On top of an outdoor robot's cast aluminium camera head, an opening of 232 × 124 gives access to drives and wiring. Over 45 mm of its length, centred 68 mm in front of its middle (toward -x in the program), it is 136 wide, because a crossbar that carries a drive is let into the casting there. This part closes it to IP55 and comes off at the hire depot whenever a camera pod is changed. The casting's flat top offers 265 × 150 round the opening's centre, and can be recessed and tapped M4 wherever the part needs it. Nothing may stand above the top, where rain must run off. People rest a hand on it, up to 200 N in the middle. The head is painted white. 120 a year.

The lid is a flat plate sunk into the casting: 258 × 148 × 4 in aluminium 6061, with 10 mm corners. It overlaps the opening by 13 mm at the ends and 12 mm at the sides, enough for screws and a seal. Beside the crossbar only 5.8 mm are left: the groove ends 3.85 mm from the lid's edge, so the cord still has its seat, but no screw can go there. A 200 N hand bends it over 124 mm with roughly 200 × 31 / (124 × 4² / 6) = 19 MPa.

Since it comes off often, the seal is an O-ring that can be used again, not a sealant. The groove in the underside is 2.1 wide and 1.15 deep, so a 1.5 mm cord is squeezed by 0.35 mm, or 23 %, and the lid still seats metal to metal.

Six countersunk M4 screws sit flush with the top. They lie inside the cord's line, so they need sealing screws with an O-ring under the head. A flush lid gives no grip, so the casting needs a notch through the rear edge of the recess, 12 mm wide, 1.5 mm deeper than the lid's seat and reaching 1.2 mm under the lid, still outside the groove: a blade lifts the lid there, and the recess drains through it. The blank is laser-cut, the groove is milled and the holes are drilled in a jig; then it is painted to match.

The model, in CadQuery:

```python
"""Head lid."""

import cadquery as cq

CLEAR = {3: 3.4, 4: 4.5, 5: 5.5, 6: 6.6, 8: 9.0}


def grid(xs, ys):
    return [(x, y) for x in xs for y in ys]


def both(v, about=0):
    return about - v, about + v


HEAD_LID = (258, 148)
HEAD_LID_T = 4
HEAD_LID_SCREWS = grid((-100, 0, 100), both(66.5))
LID_GROOVE = (2.1, 1.15)
LID_GROOVE_IN = 2.8


def countersunk(plate, points, d):
    """For ISO 10642 heads."""
    return (
        plate.faces(">Z")
        .workplane(origin=(0, 0, 0))
        .pushPoints(points)
        .cskHole(CLEAR[d], 2 * 1.12 * d, 90)
    )


def oblong(w, h, r, depth):
    return cq.Workplane("XY").rect(w, h).extrude(depth).edges("|Z").fillet(r)


PLATE_R = 10


def lid_cord_line(out=0):
    inset = LID_GROOVE_IN - out
    return oblong(HEAD_LID[0] - 2 * inset, HEAD_LID[1] - 2 * inset, PLATE_R - inset, LID_GROOVE[1])


def make_head_lid():
    groove = lid_cord_line(LID_GROOVE[0] / 2).cut(lid_cord_line(-LID_GROOVE[0] / 2))
    plate = oblong(*HEAD_LID, PLATE_R, HEAD_LID_T).cut(groove)
    return countersunk(plate, HEAD_LID_SCREWS, 4)


result = make_head_lid()
```
